Each arm of a drone carries two motors and two landing legs, one set on each side of the wing. This piece is the left arm's half toward the fuselage.

Datum: x = 0 at the seam with the outer half, inboard positive; y = 0 at the aircraft's middle plane; z = 0 on the ground.

- Spars pass at (y, z) = (2.9, 223), 8 mm, and (3.9, 176), 6 mm. The stub's face is at x = 8.2.
- Two plugs, 5.4 × 12.4 mm, at y = 4, z = 206.5 and 191.5, must align themselves. From each, three 1.5 mm wires run through a pylon to its motor.
- The stub's skin is recessed 0.7 mm from z = 134 to 260, 30 mm inboard.
- Motor seats: 33.4 mm rings at (±153, 227.5), leaning 9° outboard and 6° to the wing, with cross holes at (±143.7, 217.9) and (±164.1, 220).
- Feet: 6 × 7 mm necks at y = ±162.
- The outer half's lips reach 1.5 mm in and press on the wall.
- 32 N up at a foot, 12 N thrust; −15 °C knocks. 3,000 yearly.

A foot 162 mm out puts 32 × 117 = 3,700 N mm on the pylon 45 mm from the middle. The closed, rounded section there, about 60 × 16 mm with 1.2 mm walls, has a modulus of about 1,600 mm³ and sees only about 2.3 MPa. Cold knocks matter more than strength, so I choose impact polypropylene, injection-moulded.

The seam runs along the middle of collar, pylon, pod and leg, so the shell is open on one side and leaves a mould easily. The outer half's lips press on its wall and are welded there ultrasonically, which closes the section. Four 2 mm pegs locate the halves first. Thin cross ribs in pylons and legs stiffen the flat walls. In the pylons they stop 2.5 mm short of the seam, so that the motors' wires can pass.

Seven screws enter from this side through 2.5 mm holes with sunk heads: one in the core, two by the feet and four through the motor seats' lugs.

The main spar's bore has about 0.2 mm of play at its tightest; the rear one is a slot. The plugs float by 0.1 to 0.2 mm a side behind a small lip, so they find their sockets as the arm slides on.

The model, in build123d:

```python
"""Left inner arm shell."""

import math
from bisect import bisect
from functools import cache
from itertools import accumulate
from build123d import *

BACK, BELLY = -1, 1
HALF_SPAN = 550
ARM_X = 234  # middle of the arm, where stub and outer wing meet
TIP_X = 534  # where the tip's rounding starts
INCIDENCE = 1
CHORD_Y, CHORD_Z = 6.5, 279  # a point of the chord plane
THICKNESS = {BACK: 0.085, BELLY: 0.035}  # aerofoil, as shares of the chord
TRAILING_T = 2.4
REFLEX = 0.1  # the mean line sags 0.6% of the chord before the trailing edge, which trims the wing nose up
LEADING_EDGE = [(79, 332), (81.5, 320), (86.5, 310.5), (93.5, 306.5), (105, 304.2), (125, 300.3), (TIP_X, 220.5), (541, 218.5), (546, 214.5), (549, 208), (HALF_SPAN, 202)]  # x, z
TRAILING_EDGE = [(0, 65), (14, 66), (28, 70.5), (50, 85), (71, 100), (83, 104.7), (95, 105.5), (HALF_SPAN, 99.5)]  # x, z
TIP_THINNING = [(TIP_X, 1), (541, 0.9), (546, 0.68), (549, 0.38), (HALF_SPAN, 0.12)]  # x, share of the thickness
FUSELAGE = [(60, 74, 5, 16, 1.5), (100, 86, 11, 27, 1.5), (135, 96, 20, 37, 1.5), (170, 102, 29, 42, 1.5), (215, 104, 37, 42, 1.5), (255, 98, 41, 41.5, 1.45), (295, 86, 43, 41.5, 1.25),
            (332, 79, 42.5, 42, 1.1), (352, 75.5, 41.5, 43, 1.05), (392, 67.5, 38, 47, 1), (420, 61, 31.5, 50.5, 1), (439, 56, 25.5, 50.2, 1), (452, 51, 20.5, 49, 1), (464, 44, 15, 44, 1),
            (472, 37, 11, 35, 1), (480, 24, 6, 19, 1), (484, 11, 2.8, 8, 1), (485, 4, 1.2, 3, 1)]
SECTION = {BACK: (2.1, 0.75), BELLY: (3.6, 0.85)}  # fullness of the section, and how steeply it meets the crease
ROOT_FADE = [(0, 0.25), (55, 0.25), (80, 0.65), (105, 1), (HALF_SPAN, 1)]  # x, share of the aerofoil left inside the fuselage
TAIL_ROUND = 32
NOSE_Z = FUSELAGE[-1][0]
ARM_WALL = 1.2
POD_R, POD_Y, POD_Z = 18, 153, 227.5  # radius, place and rim of a motor pod
CANT, TOE = 9, 6  # each motor leans outward, and toward the wing
POD_TAPER = [(19, 192), (11, 177.5), (7.4, 166)]  # x, z of the facet that narrows the pod to the leg
POD_TAPER_TILT = 12
SOLE_Z = 2
COLLAR_W, COLLAR_Z0, COLLAR_Z1, COLLAR_R = 60, 134, 260, 26
COLLAR_PROUD, COLLAR_SUNK, COLLAR_DRAFT = 1.0, 0.6, 0.6
LIMB = [(-9, 134, -9, 258, 28, 3.2, 3.2, 0), (-4, 136, -4, 256, 26, 3.2, 3.2, 0.7), (0, 142, 0, 251, 21.5, 3.2, 3.2, 1), (2.5, 149, 2.5, 245.5, 17, 3.1, 3, 1), (6.5, 156, 6.5, 240, 13, 3, 2.8, 1),
        (12, 162, 12, 235, 10, 2.9, 2.6, 1), (21, 166, 21, 231, 8.4, 2.8, 2.5, 0.9), (45, 167, 45, 227.5, 8, 2.8, 2.5, 0.3), (70, 167, 70, 224, 8, 2.9, 2.5, 0), (105, 166.5, 105, 219, 8.2, 3.1, 2.6, 0),
        (120, 166, 126, 216, 8.4, 3.4, 3, 0), (129, 164, 150, 213, 8.5, 3.7, 4, 0), (135, 159, 176, 198, 8.5, 4, 6, 0), (138, 152, 180, 165, 8.5, 4, 6, 0), (140, 136, 180, 136, 8.5, 4, 6, 0),
        (153.5, -2, 180, -2, 8.2, 4, 6, 0)]
FLARE_ROOM = 16  # how near to the collar the flare is cored, measured along the limb
FLARE_BASE = {BACK: 0, BELLY: 11}  # the y that r counts from in the flare's first section, which lies flat inside the wing
LIMB_SWELL_R = [(0, 0), (118, 0), (131, 1.4), (141, 5), (150, 6), (160, 2), (166, 0), (200, 0)]  # blend of the pylon into the pod: r, added thickness
LIMB_SWELL_Z = [(0, 0), (178, 0), (197, 1), (300, 1)]  # z, share of it
LUG_Y = 10.3
LUG_Z = -8.5
LUG_T = 3.4
LUG_X = -LUG_Z * math.tan(math.radians(CANT))
FOOT_Y = 162
FOOT_NECK = (6, 7)
FOOT_SCREW = (160.5, 19)  # r, z
SOLE_T = 1.8
CLEARANCE = 2.5
COUNTERBORE = 4.8
CORE_X, CORE_Z0, CORE_Z1 = 8, 165, 238  # the box between the two collars
CORE_SCREW, CORE_WEB = (3, 232.6), 5.4  # y, z; width
SCREW_SEAT_X, POD_SCREW_SEAT_X = 3, 4.5
DOWELS = [(80, 177), (158, 112)]  # r, z of the pegs that locate the shells
PEG_PLAY = 0.9
LEG_RIBS, PYLON_RIBS = (55, 85, 140), (50, 105)
RIB_T = 1.0
FLARE_RIB_Z = CORE_Z0 + ARM_WALL / 2  # the core's rear wall runs on through both flares to the pylons' edges
MAIN_SPAR, REAR_SPAR = (2.9, 223), (3.9, 176)  # y, z
MAIN_SPAR_D = 8
REAR_SPAR_D = 6
REAR_FLOAT = 0.5
PLUG_Y = 4
PLUG_Z = {BACK: 206.5, BELLY: 191.5}
PLUG_W = 12.4
PLUG_T = 5.4
PLUG_L = 6
PLUG_X = CORE_X - 0.8
PLUG_FLOAT = 0.2
PLUG_LIP = 0.55
SHUT_DRAFT = 4  # of faces on which the halves of a mould shut


def tan(degrees):
    return math.tan(math.radians(degrees))


def curve(rows):
    """A smooth curve through the rows that never overshoots them, as a function of their first column."""
    keys = [r[0] for r in rows]
    rates = [[(v - u) / (b[0] - a[0]) for u, v in zip(a[1:], b[1:])] for a, b in zip(rows, rows[1:])]
    slopes = [rates[0], *([2 * p * q / (p + q) if p * q > 0 else 0 for p, q in zip(a, b)] for a, b in zip(rates, rates[1:])), rates[-1]]

    def at(key):
        k = min(max(bisect(keys, key) - 1, 0), len(rows) - 2)
        h = keys[k + 1] - keys[k]
        t = min(max((key - keys[k]) / h, 0), 1)
        out = [(1 + 2 * t) * (1 - t) ** 2 * a + t * (1 - t) ** 2 * h * p + t * t * (3 - 2 * t) * b + t * t * (t - 1) * h * q for a, b, p, q in zip(rows[k][1:], rows[k + 1][1:], slopes[k], slopes[k + 1])]
        return out if len(out) > 1 else out[0]

    return at


def steps(start, end, count):
    return [start + (end - start) * k / count for k in range(count + 1)]


def spline(points):
    return Edge.make_spline([Vector(p) for p in points], parameters=list(range(len(points))))


def closed(*runs):
    """An outline of splines, with a straight line across each gap between them."""
    edges = []
    for run, following in zip(runs, [*runs[1:], runs[0]]):
        if len(run) > 1:
            edges.append(spline(run))
        if (Vector(run[-1]) - Vector(following[0])).length > 1e-6:
            edges.append(Edge.make_line(run[-1], following[0]))
    return Wire(edges)


def block(x0, x1, y0, y1, z0, z1):
    return Solid.make_box(abs(x1 - x0), abs(y1 - y0), abs(z1 - z0), Plane((min(x0, x1), min(y0, y1), min(z0, z1))))


def at_x(x):
    """Sketch plane across the span: y and z as drawn, extruding toward +x."""
    return Plane.YZ.offset(x)


def at_y(y):
    """Sketch plane of the plan: x and z as drawn, extruding toward the back."""
    return Plane.XZ.offset(-y)


def flipped(shape, plane=Plane.YZ):
    return shape.mirror(plane)


def panel(u0, u1, v0, v1, radius=0):
    with BuildSketch() as sketch, Locations(((u0 + u1) / 2, (v0 + v1) / 2)):
        RectangleRounded(abs(u1 - u0), abs(v1 - v0), radius) if radius else Rectangle(abs(u1 - u0), abs(v1 - v0))
    return sketch.sketch


def discs(d, places):
    with BuildSketch() as sketch, Locations(*places):
        Circle(d / 2)
    return sketch.sketch


def prism(plane, sketch, amount, draft):
    """The sketch drawn out from the plane, narrowing by the draft."""
    with BuildPart() as drawn:
        extrude(sketch, amount=abs(amount), taper=draft)
    return plane.location * (drawn.part if amount > 0 else flipped(drawn.part, Plane.XY))


def along_x(sketch, x0, x1, draft=0):
    return prism(at_x(x0), sketch, x1 - x0, draft)


def along_y(sketch, y0, y1, draft=0):
    return prism(at_y(y0), sketch, y0 - y1, draft)


def along_z(sketch, z0, z1, draft=0):
    return prism(Plane.XY.offset(z0), sketch, z1 - z0, draft)


def without(body, *pockets):
    with BuildPart() as piece:
        add(body)
        for pocket in pockets:
            add(pocket, mode=Mode.SUBTRACT)
    return piece.part


fuselage_at, trailing_z, wing_leading_z, root_fade, tip_thinning = map(curve, (FUSELAGE, TRAILING_EDGE, LEADING_EDGE, ROOT_FADE, TIP_THINNING))


def chord_y(z):
    return CHORD_Y + (CHORD_Z - z) * tan(INCIDENCE)


@cache
def leading_z(x):
    """The outline in plan: the fuselage's side, then the wing's leading edge."""
    if x >= LEADING_EDGE[0][0]:
        return wing_leading_z(x)
    low, high = LEADING_EDGE[0][1], NOSE_Z
    for _ in range(45):
        middle = (low + high) / 2
        low, high = (middle, high) if fuselage_at(middle)[0] > x else (low, middle)
    return low


def skin_y(x, z, side):
    """Where the back or the belly lies: the aerofoil and the fuselage's section, blended."""
    x = abs(x)
    front, rear = leading_z(x), trailing_z(x)
    along = min(max((front - z) / (front - rear), 0), 1)
    root = ROOT_FADE[-2][0]
    chord = (leading_z(max(x, root)) - trailing_z(max(x, root))) * root_fade(x)
    wing, reflex = 2.6 * math.sqrt(along) * (1 - along) * THICKNESS[side] * chord * tip_thinning(x), REFLEX * along ** 6 * (1 - along) * chord
    half, back, belly, flare = fuselage_at(z)
    full, steep = SECTION[side]
    tail = math.sqrt(1 - (1 - min(max(z - rear, 0) / TAIL_ROUND, 1)) ** 2)
    body = (back if side == BACK else belly) * max(1 - (x / half) ** full, 0) ** (steep * flare ** 1.5) * tail if along > 1e-6 else 0
    return chord_y(z) + reflex + side * ((wing ** 2.2 + body ** 2.2) ** (1 / 2.2) + TRAILING_T / 2 * along)


def plug_windows(grow):
    with BuildSketch() as windows, Locations(*((PLUG_Y, z) for z in PLUG_Z.values())):
        RectangleRounded(PLUG_T + 2 * grow, PLUG_W + 2 * grow, 1 + grow)
    return windows.sketch


def spar_ways(play):
    """A round hole for the main spar, and a slot for the rear one."""
    with BuildSketch() as ways:
        add(discs(MAIN_SPAR_D + play, [MAIN_SPAR]))
        with Locations(REAR_SPAR):
            SlotOverall(REAR_SPAR_D + play + REAR_FLOAT, REAR_SPAR_D + play, rotation=90)
    return ways.sketch


swell_r, swell_z = curve(LIMB_SWELL_R), curve(LIMB_SWELL_Z)


def collar_y(z, side, height):
    """The wing's curve at the arm, raised by a height."""
    return skin_y(ARM_X, z, side) + side * height


LIMB_LENGTHS = [0, *accumulate((math.dist(a[:2], b[:2]) + math.dist(a[2:4], b[2:4])) / 2 for a, b in zip(LIMB, LIMB[1:]))]
row_at = curve([(s, *row) for s, row in zip(LIMB_LENGTHS, LIMB)])


@cache
def limb(side, wall):
    """Half of a pylon with its flare and its leg, or the room in it."""
    lengths, sections = LIMB_LENGTHS, []
    spacing = curve([(0, 6), (lengths[5], 6), (lengths[8], 15), (lengths[10], 8), (lengths[13], 8), (lengths[-1], 24)])
    places = [0]
    while places[-1] < lengths[-1]:
        places.append(places[-1] + spacing(places[-1]))
    for s in places:
        s *= lengths[-1] / places[-1]
        r0, z0, r1, z1, half, full0, full1, follow = row_at(s)
        inset = thin = wall
        base = FLARE_BASE[side] * (1 - follow) if r0 < 0 else 0
        if wall and s < lengths[7]:  # the flare's skin lies aslant, and its room ends in a blunt edge
            s_room = max(s, FLARE_ROOM)
            a, b, here = row_at(s_room - 1), row_at(s_room + 1), row_at(s_room)
            z0, z1, half = here[1], here[3], here[4]
            inset, thin = wall * math.hypot(1, (b[1] - a[1]) / (b[0] - a[0])), wall * math.hypot(1, (b[4] - a[4]) / (b[0] - a[0]))
        width, past, run = math.hypot(r1 - r0, z1 - z0), 1.2 - wall / 6, []
        for k, turn in enumerate(steps(0, math.pi, 20)):
            full = full0 if turn < math.pi / 2 else full1
            ray = (abs(math.cos(turn)) ** full + abs(math.sin(turn)) ** full) ** (-1 / full)
            t = 0.5 - (0.5 - inset / width) * ray * math.cos(turn)
            r, z = r0 + (r1 - r0) * t, z0 + (z1 - z0) * t
            x = (half - thin + past + swell_r(r) * swell_z(z)) * ray * math.sin(turn) - past
            run.append((x, base + side * r + follow * collar_y(z, side, COLLAR_PROUD), z))
        sections.append(closed(run))
    return Solid.make_loft(sections)


def pod_rim(side, outward=1):
    """The leaning rim of a pod, in the arm's frame; outward is the sign of x toward the wing tip."""
    return Pos(0, side * POD_Y, POD_Z) * Rot(side * TOE, 0, 0) * Rot(0, outward * CANT, 0)


@cache
def limb_with_pod(side, wall):
    """The limb and its motor pod; the pod's round runs on as the crown of the leg."""
    centre = (0, side * POD_Y)
    with BuildPart() as pod:
        with BuildSketch(Plane.XY.offset(POD_TAPER[-1][1] + 3 + 2 * wall)), Locations(Location(centre, 180)):
            Circle(POD_R - wall)
        extrude(amount=80 + wall)
        with BuildSketch(at_y(side * POD_Y)) as facet:
            arc = [(x - wall * 0.9, z + wall * 0.45) for x, z in POD_TAPER]
            with BuildLine():
                ThreePointArc(*arc)
                Polyline(arc[-1], (arc[-1][0], 150), (30, 150), (30, arc[0][1]), arc[0])
            make_face()
        extrude(facet.sketch, amount=30, dir=(0, -side, tan(POD_TAPER_TILT)), both=True, mode=Mode.SUBTRACT)
    floor = SOLE_Z + (SOLE_T if wall else 0)
    with BuildPart() as crown:
        with BuildSketch(Plane.XZ.rotated((0, 0, 180))):
            with BuildLine():
                toe = RadiusArc((POD_R - wall - 3, floor - 0.5), (POD_R - wall, floor + 4), -5)
                Polyline(toe @ 1, (POD_R - wall, 270), (45, 270), (45, -10), (POD_R - wall - 3, -10), toe @ 0)
            make_face()
        revolve(axis=Axis.Z, revolution_arc=-side * 180)
    with BuildSketch() as sole:
        with BuildLine():
            heel = RadiusArc((5.5 - wall, floor + 0.2), (9.3 - wall, floor + 5), -7)
            Polyline(heel @ 1, (20, floor + 5), (20, -10), (-5.5 + wall, -10), (-5.5 + wall, floor - 0.2), heel @ 0)
        make_face()
    return limb(side, wall).cut(Pos(*centre) * crown.part).cut(along_y(sole.sketch, -200, 200)).fuse(pod.part)


def wing_seat(height, draft, side, x0=-5, x1=40):
    """All that lies on the wing's side of the collar's curve; the curve rises by the draft along x."""
    z0, z1 = COLLAR_Z0 - 6, COLLAR_Z1 + 5
    return Solid.make_loft([closed([(x, collar_y(z, side, height + x * tan(draft)), z) for z in steps(z0, z1, 12)], [(x, -side * 30, z1)], [(x, -side * 30, z0)]) for x in (x0, x1)], ruled=True)


def collar_outline(play=0.0):
    with BuildSketch() as outline, Locations((0, (COLLAR_Z0 + COLLAR_Z1) / 2)):
        RectangleRounded(COLLAR_W + 2 * play, COLLAR_Z1 - COLLAR_Z0 + 2 * play, COLLAR_R + play)
    return outline.sketch


@cache
def arm_side(side):
    """Collar, pylon, pod and leg on one side of the wing, solid, for x > 0."""
    flange = wing_seat(COLLAR_PROUD, -COLLAR_DRAFT, side) & along_y(collar_outline(), -25, 25)
    whole = limb_with_pod(side, 0).cut(wing_seat(0, 0, side, -6, 41)).fuse(flange)
    return whole.cut(wing_seat(-COLLAR_SUNK, COLLAR_DRAFT, side, -7, 42), block(-30, 0, -200, 200, -5, 300))


def pod_screws(side):
    """y, z of the two screws that pass through a motor seat's lugs."""
    return [tuple((pod_rim(side) * Pos(LUG_X, y, LUG_Z)).position)[1:] for y in (-LUG_Y, LUG_Y)]


POD_SCREWS = pod_screws(BACK) + pod_screws(BELLY)
ARM_SCREWS = [CORE_SCREW, *((side * FOOT_SCREW[0], FOOT_SCREW[1]) for side in (BACK, BELLY))]
ARM_PEGS = [(side * r, z) for r, z in DOWELS for side in (BACK, BELLY)]


@cache
def arm_body():
    with BuildPart() as body:
        add(along_x(panel(-7.5, 14, CORE_Z0, CORE_Z1), 0, CORE_X, 1))
        for side in (BACK, BELLY):
            add(arm_side(side))
    return body.part


@cache
def arm_hollow():
    """The room in a shell, with the ribs that both shells share"""
    with BuildPart() as room:
        add(along_x(panel(-12, 18, CORE_Z0 + ARM_WALL, CORE_Z1 - ARM_WALL), -1, CORE_X - ARM_WALL, 1))
        for side in (BACK, BELLY):
            add(limb_with_pod(side, ARM_WALL).cut(wing_seat(ARM_WALL - COLLAR_SUNK, COLLAR_DRAFT, side, -7, 42), block(-30, -0.5, -200, 200, -5, 300)))
        ribs = [along_x(panel(side * 130, side * 175, z - RIB_T / 2 - 0.1, z + RIB_T / 2 + 0.1), 10, 0.3, 0.6) for z in LEG_RIBS for side in (BACK, BELLY)]
        ribs += [along_x(panel(side * r - RIB_T / 2 - 0.1, side * r + RIB_T / 2 + 0.1, 160, 235), 10, 2.5, 0.6) for r in PYLON_RIBS for side in (BACK, BELLY)]
        ribs.append(along_x(panel(-40, 40, FLARE_RIB_Z - RIB_T / 2 - 0.1, FLARE_RIB_Z + RIB_T / 2 + 0.1), 15, -1, 0.6))
        add([*ribs, along_x(spar_ways(2.6), CORE_X, 0, 0.6), along_x(peg_seats(4.2), 10, 0, 0.6)], mode=Mode.SUBTRACT)
    return room.part


def peg_seats(d):
    """The first peg locates the shells; the others sit in slots that point at it."""
    (y0, z0), *others = ARM_PEGS
    with BuildSketch() as seats:
        add(discs(d, [(y0, z0)]))
        for y, z in others:
            with Locations((y, z)):
                SlotOverall(d + PEG_PLAY, d, rotation=math.degrees(math.atan2(z - z0, y - y0)))
    return seats.sketch


def pod_bosses(d, outward):
    """Bosses that end on the slanted faces of the seats' lugs."""
    return [along_x(discs(d, pod_screws(side)), POD_R, 0, 0.6).cut(pod_rim(side, outward) * block(outward * LUG_X - 5, outward * LUG_X + LUG_T / 2 + 0.03, -20, 20, -20, 0)) for side in (BACK, BELLY)]


def pod_mouths(outward):
    return [pod_rim(side, outward) * along_z(discs(2 * POD_R + 8, [(0, 0)]), 0, 35) for side in (BACK, BELLY)]


def plug_frame(wall):
    with BuildSketch() as frame, Locations((PLUG_Y, sum(PLUG_Z.values()) / 2)):
        RectangleRounded(PLUG_T + 2 * wall, PLUG_Z[BACK] - PLUG_Z[BELLY] + PLUG_W + 2 * wall, 1 + wall)
    return frame.sketch


def shell_openings():
    """The spars' bores and the slots for the feet."""
    half = FOOT_NECK[1] / 2 + 0.3
    slots = [along_x(panel(side * FOOT_Y - half, side * FOOT_Y + half, 0, SOLE_Z + SOLE_T + 1), -0.5, FOOT_NECK[0] / 2 + 0.1, SHUT_DRAFT) for side in (BACK, BELLY)]
    return [along_x(spar_ways(0.36), CORE_X + 1, 0, 0.55)], slots


@cache
def inner_shell_features():
    bores, slots = shell_openings()
    with BuildPart() as room:
        add(arm_hollow())
        add([along_x(discs(COUNTERBORE + 2.5, ARM_SCREWS), 10, 0, 0.6), *pod_bosses(COUNTERBORE + 2.6, -1), along_x(plug_frame(1.5), CORE_X, CORE_X - PLUG_L + 1, 0.6)], mode=Mode.SUBTRACT)
        add(along_x(panel(CORE_SCREW[0] - CORE_WEB / 2, CORE_SCREW[0] + CORE_WEB / 2, MAIN_SPAR[1], CORE_Z1), 10, 0, 0.6), mode=Mode.SUBTRACT)  # ties the screw's boss to tube and wall
        add([*slots, along_x(plug_windows(PLUG_FLOAT), 0, PLUG_X, 0.55)])
    holes = [along_x(discs(COUNTERBORE + 0.1, ARM_SCREWS), 10, SCREW_SEAT_X, 0.6), along_x(discs(COUNTERBORE + 0.2, POD_SCREWS), POD_R, POD_SCREW_SEAT_X, 0.6),
             along_x(discs(CLEARANCE, ARM_SCREWS + POD_SCREWS), 0, 6), along_x(plug_windows(-PLUG_LIP), CORE_X - PLUG_L, CORE_X + 1)]
    return room.part, bores + holes, [along_x(discs(2, ARM_PEGS), 0, -2.5, 2)]


def arm_shell(features, outward):
    room, holes, pegs = features
    with BuildPart() as shell:
        add(without(arm_body(), *pod_mouths(outward), room, *holes))
        add(pegs)
    return shell.part


@cache
def make_left_inner_shell():
    return arm_shell(inner_shell_features(), -1)


result = make_left_inner_shell()
```
